A touch monitor stands on the column of a ward training machine. This part joins the two. The datum is the centre of the monitor's flat back.

- Monitor: 3.8 kg, four M4 threads on a 100 mm square (VESA 100).
- Column: 150 mm wide, its front about 48 mm behind the datum. The heads of its threaded inserts make it 151.2 mm across.
- Each side of the column has two M5 threads: one 65.2 mm behind the datum and 39.2 mm below it, the other 61.0 mm behind and 40.7 mm above. This line leans the screen back by 3 degrees.
- Patients press the screen with their fingers, so it mustn't wobble.
- Used indoors and wiped with disinfectant.
- 200 a year.

The column's threads are in its sides and the monitor's are in its back, so a U-shaped channel reaches both with one piece. I cut it from 3 mm S235 and bend two legs at 3 mm inside radius. That needs no form tool at 200 a year, and the steel takes a white powder coat.

The legs stand 151.2 mm apart inside, so they bear on the insert heads without being sprung. They reach 82 mm from the face of the plate, past the rear threads at 65.2 mm. At 130 mm high, the channel carries the monitor's weight on edge, where 3 mm sheet is stiff, and leaves 15 mm beyond the VESA holes.

The tilt is in the holes: the two in each leg lie on a line 3 degrees off the plate, so both bends stay at 90 degrees. They are 6.6 mm for M5 screws, which leaves room to level the screen. The VESA holes are 4.5 mm.

The model, in CadQuery:

```python
"""Monitor bracket."""

import math
import cadquery as cq

COLUMN_W = 150
COLUMN_Y = 42
MONITOR_D = 47
MONITOR_AT, MONITOR_TILT, VESA = (0, -80, 1150), 3, 100
BRACKET_T, BRACKET_H, BRACKET_REACH = 3, 130, 76

CLEAR = {3: 3.4, 4: 4.5, 5: 5.5, 6: 6.6, 8: 9}
RIVET_NUTS = {4: (6, 6.9, 0.5, 4.7, 5.5, 10), 5: (7, 7.9, 0.6, 5.6, 6.4, 11.9)}  # hole, head and its height, neck, and how deep the thread starts and ends


def channel(width, length, t, radius, leg):
    """A sheet on z = 0 with a flange along each of its sides."""
    outer, height = width + 2 * (t + radius), t + radius + leg
    inside = (
        cq.Workplane("XY", origin=(0, 0, t))
        .box(outer - 2 * t, length, height - t, centered=(True, True, False))
        .edges("|Y and <Z")
        .fillet(radius)
    )
    return (
        cq.Workplane("XY")
        .box(outer, length, height, centered=(True, True, False))
        .edges("|Y and <Z")
        .fillet(t + radius)
        .cut(inside)
    )


BACK = cq.Vector(0, math.cos(math.radians(MONITOR_TILT)), -math.sin(math.radians(MONITOR_TILT)))
BRACKET = cq.Plane(origin=cq.Vector(*MONITOR_AT) + BACK * MONITOR_D, xDir=(-1, 0, 0), normal=BACK)
BRACKET_HOLES = [(COLUMN_Y - 12, MONITOR_AT[2] + dz) for dz in (-45, 35)]
BRACKET_IN = COLUMN_W / 2 + RIVET_NUTS[5][2]

vesa_holes = (
    cq.Workplane("XY")
    .rarray(VESA, VESA, 2, 2)
    .circle(CLEAR[4] / 2)
    .extrude(BRACKET_T)
)  # VESA 100

side_points = [BRACKET.toLocalCoords(cq.Vector(0, *p)) for p in BRACKET_HOLES]
side_holes = (
    cq.Workplane("YZ")
    .pushPoints([(p.y, p.z) for p in side_points])
    .circle(CLEAR[6] / 2)
    .extrude(BRACKET_IN + BRACKET_T, both=True)
)

result = (
    channel(2 * (BRACKET_IN - BRACKET_T), BRACKET_H, BRACKET_T, BRACKET_T, BRACKET_REACH)
    .cut(vesa_holes)
    .cut(side_holes)
)
```
